This hoop closes the top of a turning wire grill basket and ties its upright wires together; 50,000 are needed a year. Measured from the basket's centre, eight 2 mm stainless uprights stand at each end with their middles at x = ±104.45 mm and y from -54.95 to 54.95 mm, and four more stand along each side at y = ±68.95 mm and x = ±52.5 and ±95.5 mm, all of them outside the hoop and resistance welded to it with 0.3 mm of sink. A lid 200.5 mm long must pass down through it, and when the basket is upside down the lid presses with 2.5 N at x = ±38 mm on one long side and at x = ±48 mm on the other, in air at 230 °C and hot fat.

The uprights fix the hoop's outer faces, so a thicker wire only takes room from the lid. With 2.5 mm wire the opening is 202.5 mm long and the lid has 1 mm at each end; 3 mm wire would halve that. Strength is no trouble: 2.5 N acting 14.5 mm from a post gives 36 N·mm, or 24 MPa.

I use 304 stainless, like the uprights, so that it welds to them and needs no coating. The wire is bent in one plane on a CNC bender. The corner radius is 5.5 mm to the middle of the wire. The straight then runs to x = 97 mm, just past the end posts' outer edge at 96.5 mm, so every upright crosses a straight and welds squarely.

The ends meet in the middle of one long side, far from any upright, and are butt welded. The 0.1 mm gap there is closed by the weld.

CAD program (OpenSCAD, mm):

```openscad
// Rim.

$fn = 96;

FRAME_D = 2.5;  // the wire's diameter
BUTT_GAP = 0.1;  // a butt weld closes the hoop in the middle of its +y side; it is drawn as a gap
RIM_X = 102.5;
RIM_Y = 67;
RIM_R = 5.5;

eps = 0.01;  // overlap of the straights with the bends

module bend() {
    translate([RIM_X - RIM_R, RIM_Y - RIM_R, 0])
        rotate_extrude(angle = 90)
            translate([RIM_R, 0])
                circle(d = FRAME_D);
}

module rim() {
    for (mx = [0, 1]) mirror([mx, 0, 0]) {
        // half of the +y side, up to the butt weld
        translate([BUTT_GAP / 2, RIM_Y, 0])
            rotate([0, 90, 0])
                cylinder(d = FRAME_D, h = RIM_X - RIM_R - BUTT_GAP / 2 + eps);

        // short side
        translate([RIM_X, 0, 0])
            rotate([90, 0, 0])
                cylinder(d = FRAME_D, h = 2 * (RIM_Y - RIM_R + eps), center = true);

        for (my = [0, 1]) mirror([0, my, 0])
            bend();
    }

    // -y side
    translate([0, -RIM_Y, 0])
        rotate([0, 90, 0])
            cylinder(d = FRAME_D, h = 2 * (RIM_X - RIM_R + eps), center = true);
}

rim();
```
